The pin you are to design hangs a counterbalance strut in the forked heel of a robot's aluminium arm. All depths are from the fork's outer face.

- Outer cheek: 50 mm bore, from 0 to 40 mm.
- Strut bearing: 40 mm bore, 38 mm wide, from 48 to 86 mm. Its inner ring must be clamped endwise.
- Steel bush in the inner cheek: 40 mm bore, from 86 to 124 mm. The cheek itself begins at 94 mm.
- Three M6 threads in the outer face, on a 65 mm circle.

The strut pulls with up to 41 kN at the bearing's middle, and the direction swings with the arm, by up to 163°. The pin goes in from outside, last of all, and a dealer's fitter must be able to draw it again. One per robot, 400 a year.

I treat the pin as a beam on the two cheeks, with supports at depths of 20 and 109 mm and the load at 67 mm. The outer cheek takes 41 x 42 / 89 = 19.35 kN. The moment at the bearing is 19.35 x 47 = 909 N m. On a 40 mm journal that is 145 MPa, and it swings, so I choose tempered 42CrMo4.

The pin is turned in two chuckings and ground. It steps down inwards: 50 mm with a press fit in the outer cheek, 40 mm for the bearing, then a nose 0.04 mm smaller that slides into the bush. Each fit starts only near its own seat, so the pin goes in easily for most of its way.

The shoulder at 48 mm presses the bearing's inner ring against the bush, and three M6 screws through the 78 mm head hold it there. A ring may be up to 0.12 mm narrower than 38 mm, and would stay loose by that much if the head landed on the fork's outer face at the same depth. So the head's underside stands 1 mm off that face. The ring's 0.12 mm and 0.2 mm each for the depth of the bush's seat, the bush's length and the pin's shoulder make 0.72 mm, so the shoulder still lands first. The pin must be pressed home until the shoulder stops it, for the screws can't do that: they get only 6 N m, so as not to bend the head over the gap, and push with some 15 kN together, while the press fit alone resists with about 20 kN. An M12 thread in the head takes a puller.

The model, in CadQuery:

```python
"""Heel pin. Z = 0 is the fork's outer face and Z points outward, so depths into the fork are negative."""

import cadquery as cq

PITCH = {12: 1.75}
CLEARANCE = {6: 6.6}
PRESS_FIT = 0.04
LIGHT_FIT = 0.02

BALANCER_Y = -225
HEEL_FACE_Y = -292
PIVOT_D = 40
PIVOT_BEARING_W = 38
HEEL_PIN_D = 50
HEEL_DEPTH = 124

JOURNAL_R = (PIVOT_D + LIGHT_FIT) / 2
WASHER_T = 6

HEEL_SHOULDER = HEEL_FACE_Y - BALANCER_Y + PIVOT_BEARING_W / 2
HEEL_BUSH_TOP = HEEL_SHOULDER - PIVOT_BEARING_W
HEEL_NOSE_R = PIVOT_D / 2 - 0.02
HEEL_PIN_R = (HEEL_PIN_D + PRESS_FIT) / 2
HEAD_R = 39
HEAD_GAP = 1  # between fork and head, so that the shoulder lands first, on the bearing's inner ring
HEAD_TOP = HEAD_GAP + WASHER_T
HEEL_PIN_PROFILE = [
    (0, 2 - HEEL_DEPTH),
    (HEEL_NOSE_R - 1, 2 - HEEL_DEPTH),
    (HEEL_NOSE_R, 4 - HEEL_DEPTH),
    (HEEL_NOSE_R, HEEL_BUSH_TOP),
    (JOURNAL_R, HEEL_BUSH_TOP + 2),
    (JOURNAL_R, HEEL_SHOULDER),
    (HEEL_PIN_R - 1, HEEL_SHOULDER),
    (HEEL_PIN_R, HEEL_SHOULDER + 2),
    (HEEL_PIN_R, HEAD_GAP),
    (HEAD_R, HEAD_GAP),
    (HEAD_R, HEAD_TOP - 1),
    (HEAD_R - 1, HEAD_TOP),
    (0, HEAD_TOP),
]

pin = cq.Workplane("XZ").polyline(HEEL_PIN_PROFILE).close().revolve(360, (0, 0), (0, 1))

result = (
    pin.copyWorkplane(cq.Workplane("XY", origin=(0, 0, HEAD_TOP)))
    # screws
    .polarArray(65 / 2, 0, 360, 3)
    .hole(CLEARANCE[6])
    # thread for a puller
    .pushPoints([(0, 0)])
    .hole(12, 20)
    .pushPoints([(0, 0)])
    .hole(12 - PITCH[12], 20 + 2 * PITCH[12])
)
```
